The robot's battery needs a flat seat above a crowded circuit board. Heights are from the board's top, places from the middle of the axle, y forward.

The pack is 17 x 43 mm, 26 g, centred on (0, 17), on a 16 x 39 mm hook-and-loop pad. It is peeled off by hand after each heat. Capacitors leave 22.9 mm between them.

Underneath is a 1 mm thick module, 20.4 x 17 mm, centred on (0, 2). Its 7 mm square chip reaches 1.9 mm up; the laminate is bare around (±7.8, -2) and (±7.8, 7.4). At (±7.4, 23.9) are M3 nuts, 5.5 mm across flats, with bolt tips 2.8 mm up. A four-pin port at (0, 20.3), pitch 2.54, is used from below; the board's top must stay free there for its pins. The main board ends at y = 29, but in the middle a notch, 4 mm wide at its end and 5.6 mm at the board's edge, runs back to y = 22.3.

Fix the tray with the M2 screw that rises through this notch at (0, 23.9) to 2.8 mm; its nut is 4 x 1.6 mm. 500 a year.

The bolt tips set the height: the deck's underside is at 3.1 mm, 0.3 mm above them and 1.2 mm above the chip. The deck is 41 x 17 x 1 mm, just larger than the pad.

Four small feet stand on the module's bare laminate. At the front a solid block stands on the main board. Two round cut-outs of 6.9 mm fit over the M3 nuts, so the tray can't turn on its single screw. Another cut-out keeps the port free, and two gussets carry the deck where it overhangs the board.

The M2 nut slides in from the front under the closed deck and stops in a hexagonal end that keeps it from turning. A mould would need a side core for that slot, so at this volume I sinter the tray from PA12 powder. It is printed deck down, to give the pad a flat face.

The model, in CadQuery:

```python
"""Battery tray. z = 0 on the main board. Its nut slides in from the front, under the closed deck."""

import math

import cadquery as cq

M2_HOLE = 2.2
MODULE_T = 1.0
BOLT_X = 7.4
REAR_BOLT_Y = 23.9
PORT_NOTCH = (5, 19.3)  # the first is half the width of the port's cut-out; the second isn't used here
BRIDGE_W = 4.4  # the port's cut-out ends half of this behind the screw
BRIDGE_REAR = REAR_BOLT_Y - BRIDGE_W / 2
NUT_POCKET = 4.2
BATTERY_Y = 17
DECK, DECK_Z = (17, 41, 1), 3.1
FOOT, FOOT_X, FOOT_YS = (1.4, 2.4), 7.8, (-2, 7.4)  # four feet on bare laminate of the module
BLOCK_FROM, BLOCK_TO, NUT_ROOM = 19, 28.8, 6.9  # the block stands on the main board and keys on the two M3 nuts
TRAY_SCREW_AT, TRAY_NUT_Z = (0, REAR_BOLT_Y), 1.1
GUSSET_W = 2.4  # two gussets beside the nut's slot carry the deck's front
SIDES = (-1, 1)


def pair(x, y):
    """A place on the left and on the right."""
    return [(side * x, y) for side in SIDES]


deck = (
    cq.Workplane("XY", origin=(0, BATTERY_Y, DECK_Z))
    .rect(*DECK[:2])
    .extrude(DECK[2])
    .edges("|Z")
    .fillet(1.2)
)
feet = (
    cq.Workplane("XY", origin=(0, 0, MODULE_T))
    .pushPoints([at for y in FOOT_YS for at in pair(FOOT_X, y)])
    .rect(*FOOT)
    .extrude(DECK_Z - MODULE_T)
    .edges("|Z")
    .fillet(0.4)
)
block = (
    cq.Workplane("XY")
    .moveTo(0, (BLOCK_FROM + BLOCK_TO) / 2)
    .rect(DECK[0], BLOCK_TO - BLOCK_FROM)
    .extrude(DECK_Z)
    .pushPoints(pair(BOLT_X, REAR_BOLT_Y))
    .circle(NUT_ROOM / 2)
    .cutBlind(DECK_Z)
    .moveTo(0, BRIDGE_REAR - BRIDGE_W / 2)  # leaves the I2C port free
    .rect(2 * PORT_NOTCH[0], BRIDGE_W)
    .cutBlind(DECK_Z)
    .edges("|Z")
    .edges(cq.selectors.BoxSelector((-DECK[0], BRIDGE_REAR - 0.5, 0), (DECK[0], BRIDGE_REAR + 0.5, DECK_Z)))
    .fillet(0.4)
    .pushPoints([TRAY_SCREW_AT])
    .circle(M2_HOLE / 2)
    .cutBlind(DECK_Z)
)
tray = deck.union(feet).union(block)

deck_front = BATTERY_Y + DECK[1] / 2
for side in SIDES:
    gusset = (
        cq.Workplane("YZ", origin=(side * (NUT_POCKET + GUSSET_W) / 2, 0, 0))
        .polyline([(BLOCK_TO, 0), (deck_front, DECK_Z - 1), (deck_front, DECK_Z), (BLOCK_TO, DECK_Z)])
        .close()
        .extrude(GUSSET_W / 2, both=True)
    )
    tray = tray.union(gusset)

# the slot ends in half a hexagon, which stops the nut over the hole
nut_plane = cq.Workplane("XY", origin=(*TRAY_SCREW_AT, TRAY_NUT_Z))
nut_h = DECK_Z - TRAY_NUT_Z
nut_corner = NUT_POCKET / math.sqrt(3)
slot = (
    nut_plane.polyline(
        [
            (-NUT_POCKET / 2, BLOCK_TO - REAR_BOLT_Y),
            (-NUT_POCKET / 2, -nut_corner / 2),
            (0, -nut_corner),
            (NUT_POCKET / 2, -nut_corner / 2),
            (NUT_POCKET / 2, BLOCK_TO - REAR_BOLT_Y),
        ]
    )
    .close()
    .extrude(nut_h)
    .union(nut_plane.box(NUT_POCKET / 3, BRIDGE_W, nut_h, centered=(True, True, False)))
)

result = tray.cut(slot)
```
